- One upright side of the yoke in which a pallet truck's tiller arm tilts. 200 a year.
- Datum: the tilt pin's axis, x rearward, z up.
- The arm is 50 wide; this piece's inner face stands 25.5 from its middle.
- It takes a 16 pin at the datum, and one end of a 14 stop bar at (-19.6, 31.3).
- It stands on a flat steel base whose top is at z = -75, and which reaches from x = -35 to 65.
- A gas spring of 400 N hangs on an M5 shoulder screw at (21.2, -31.5), from the inner side.
- A plastic hood is held by M5 screws at (-21, -5) and (29, -59), from the outer side.
- Worst load: a 300 N shove on the tiller's head gives 3.7 kN at the stop bar, and about 3.8 kN back at the pin.

Everything this piece holds lies in one plane, so it is a flat plate, laser-cut from 6 mm S355. The outline is drawn tight round its jobs: an 80 long foot on the base, a round of 18 about the pin and one of 11.5 about the stop bar.

The pin bears on 16 x 6, so 3.8 kN gives 40 MPa. The stop bar passes through a hole 0.2 over its size and is welded there. Six millimetres also gives the M5 screws a diameter of thread, so the gas spring and the hood need no nuts in a place no spanner reaches.

The pin's hole is drilled and reamed after welding, in line with the yoke's other side. Welding would otherwise pull the two holes apart, and the pin would bind. The M5 holes are tapped at the same stage.

The part in CadQuery (millimetres):

```python
"""Yoke cheek, on the gas spring's side, which leaves room for that spring.

x and z are the truck's: the brief's datum, the tilt pin's axis, lies at TILT_AT. The plate's middle is y = 0.
"""

import math
import cadquery as cq


def polar(origin, length, angle):
    return origin[0] + length * math.cos(math.radians(angle)), origin[1] + length * math.sin(math.radians(angle))


def slope(a, b):
    return math.degrees(math.atan2(b[1] - a[1], b[0] - a[0]))


PIN_D = 16
STOP_D = 14
TILT_AT = (375, 965)
TILT = 60
ARM_ANGLE = 62
ARM_W = 50
YOKE_Z = 882
YOKE_BASE_T = 8
YOKE_T = 6
TILT_BAR = polar(TILT_AT, (ARM_W + STOP_D) / 2 / math.cos(math.radians(TILT / 2)), ARM_ANGLE + 90 - TILT / 2)
TILLER_STRUT = [polar(TILT_AT, 38, -56), polar(TILT_AT, 132, 45)]  # on the yoke, on the arm
HOOD_SCREWS = [(354, 960), (404, 906)]


def lobed(*circles):
    """The outline that is drawn tight round circles (x, y, radius) and plain corners (x, y), anticlockwise."""
    circles = [(*c, 0)[:3] for c in circles]
    pairs = list(zip(circles, circles[1:] + circles[:1]))
    ways = [slope(a, b) - math.degrees(math.acos((a[2] - b[2]) / math.dist(a[:2], b[:2]))) for a, b in pairs]
    flat = cq.Workplane("XZ").moveTo(*polar(circles[0], circles[0][2], ways[-1]))
    for k, (a, b) in enumerate(pairs):
        if a[2]:
            middle = ways[k - 1] + (ways[k] - ways[k - 1]) % 360 / 2
            flat = flat.threePointArc(polar(a, a[2], middle), polar(a, a[2], ways[k]))
        flat = flat.lineTo(*polar(b, b[2], ways[k]))
    return flat.close()


lobe = (*TILT_AT, 18)

foot = YOKE_Z + YOKE_BASE_T
cheek = (
    lobed((344, foot), (424, foot), lobe, (*TILT_BAR, 11.5))
    .pushPoints([TILT_AT]).circle(PIN_D / 2)
    .pushPoints([TILT_BAR]).circle((STOP_D + 0.2) / 2)
    .pushPoints([TILLER_STRUT[0], *HOOD_SCREWS]).circle(5 / 2)  # M5
    .extrude(YOKE_T / 2, both=True)
)

result = cheek
```
